In a reel clamp's welded jaw, one cross-member passes the closing cylinder's pull to the two main ribs. The shop needs 24 a year.

x and z are measured from the clamp's centre; depth runs toward the reel.
- The steel ribs' inner faces are at x = -253 and x = 149.
- Two cylinder lugs are welded to the rear face at x = -67 and -25. Their seams run from z = 353 to 453.
- The cylinder pulls along z, 75 mm behind that face, midway between the lugs: 28.3 kN at each grip, 37 kN at most.
- The jaw's folded skin ends above this place. Its lowest edge is at z = 467, 7 mm ahead of the rear face.
- About half a million grips are expected in its life.
- Dry indoor use.

The pull acts well behind the member, so twisting governs and thickness counts most. I use a plain rectangle of 25 mm S355, laser-cut and welded between the ribs.

It is 402 mm long, to fill the space between them. It runs from z = 345 to 454: the lugs' whole seams land on it, and 13 mm remain below the skin.

Each grip twists it with 28.3 × (75 + 12.5) = 2.5 kNm. The nearer rib takes about 1.28 kNm, which gives a shear stress of about 65 MPa in the 109 × 25 mm section. Bending along z adds at most 6 × 28,300 × 402 / (4 × 25 × 109²) = 57 MPa, at the edges, where the twisting stress is about a quarter lower. These stay moderate for welds that see half a million grips. A fatigue test should still confirm the seams.

The model, in build123d:

```python
"""Jaw root. x is the brief's x, y is the brief's z, and z is the depth from the rear face toward the reel."""

from build123d import *

GUIDE_X = (-228, 124)
SLIDE = (50, 70)
ROOT_Z = 345
JAW_RIB = 20
JAW_HALF, JAW_ROOT_X = SLIDE[0] / 2 + JAW_RIB - GUIDE_X[0], GUIDE_X[1] + SLIDE[0] / 2 + JAW_RIB
ROOT_PLATE_TOP = 454
ROOT_PLATE_T = 25


def span(x0, x1, y0, y1, radius=0, mode=Mode.ADD):
    """A rectangle between its edges."""
    with Locations(((x0 + x1) / 2, (y0 + y1) / 2)):
        if radius:
            RectangleRounded(abs(x1 - x0), abs(y1 - y0), radius, mode=mode)
        else:
            Rectangle(abs(x1 - x0), abs(y1 - y0), mode=mode)


RIB_X = (-JAW_HALF, JAW_ROOT_X - JAW_RIB, JAW_HALF - JAW_RIB)

with BuildPart() as plate:
    with BuildSketch():
        span(RIB_X[0] + JAW_RIB, RIB_X[1], ROOT_Z, ROOT_PLATE_TOP)
    extrude(amount=ROOT_PLATE_T)

result = plate.part
```
